Here is the spindle of a small fan rotor, turning at 17,500 rpm. All positions are from its fixed end.

- 0 to 5.6 mm: pressed into a bush with a 2.97 mm bore.
- 5.6 to 10.1 mm: guides a preload spring, 3.2 mm inside.
- 10.1 to 14.1 and 25.6 to 29.6 mm: inner rings of two ball bearings, bore 3 mm, 0/-0.005. The spring must be able to slide them.
- 29.6 mm on: a 0.5 mm shim, then a 0.4 mm retaining ring to DIN 471, which holds the rotor in against 4.5 N of spring and 2.1 N of air thrust. The ring is fitted over the free end.

A label covers the free end at 34.1 mm, and the shaft can move 1 mm towards it. Unbalance adds 0.6 N. The rings must not wear the shaft over five years of running. Make 500,000 a year.

Two fits pull against each other: tight in the bush, sliding in the bearings. One ground diameter of 2.99 mm serves both. It has 0.02 mm of grip in the 2.97 mm bore and, held within 0.002 mm, 0.003 to 0.012 mm of play in the inner rings.

The material is 420 stainless steel, hardened so that the rings do not wear it. The blank is cut from wire and pointed at both ends in one blow, then grooved, hardened and centreless ground.

The groove is 2.8 mm across and runs from 30.0 to 30.5 mm. Its outer wall takes the ring's pull, with shim and ring filling the 0.9 mm from the bearing.

The shaft is 32.5 mm long, so 0.6 mm stays free under the label after a full push. Its last millimetre tapers to 2.2 mm to lead it through the inner rings, and a 0.3 mm long chamfer starts the other end into the bush.

CAD program (CadQuery, mm):

```python
"""Shaft."""

import cadquery as cq

CUP_Z = 4
BUSH_HEAD = 0.6
SHAFT_D, SHAFT_L, SHAFT_TIP, SHAFT_TIP_D, SHAFT_CHAMFER = 3, 32.5, 1, 2.2, 0.3
SHAFT_PLAY = 0.01  # ground within 0.002, it keeps 0.003 to 0.012 in the inner rings, so that the spring can slide them
CLIP_T = 0.4
CLIP_GROOVE_D = 2.8
CLIP_GROOVE_W = 0.5
SHIM_T = 0.5
BEARING_W = 4
BEARING_ZS = (13.5, 29)
SHAFT_Z = CUP_Z - BUSH_HEAD
SHIM_Z = BEARING_ZS[1] + BEARING_W
CLIP_Z = SHIM_Z + SHIM_T
GROOVE_END = CLIP_Z + CLIP_T - SHAFT_Z

r, groove, start = (SHAFT_D - SHAFT_PLAY) / 2, CLIP_GROOVE_D / 2, GROOVE_END - CLIP_GROOVE_W

result = (
    cq.Workplane("XZ")
    .polyline([
        (0, 0), (r - SHAFT_CHAMFER / 2, 0), (r, SHAFT_CHAMFER),
        (r, start), (groove, start), (groove, GROOVE_END), (r, GROOVE_END),
        (r, SHAFT_L - SHAFT_TIP), (SHAFT_TIP_D / 2, SHAFT_L), (0, SHAFT_L),
    ])
    .close()
    .revolve(360, (0, 0, 0), (0, 1, 0))
)
```
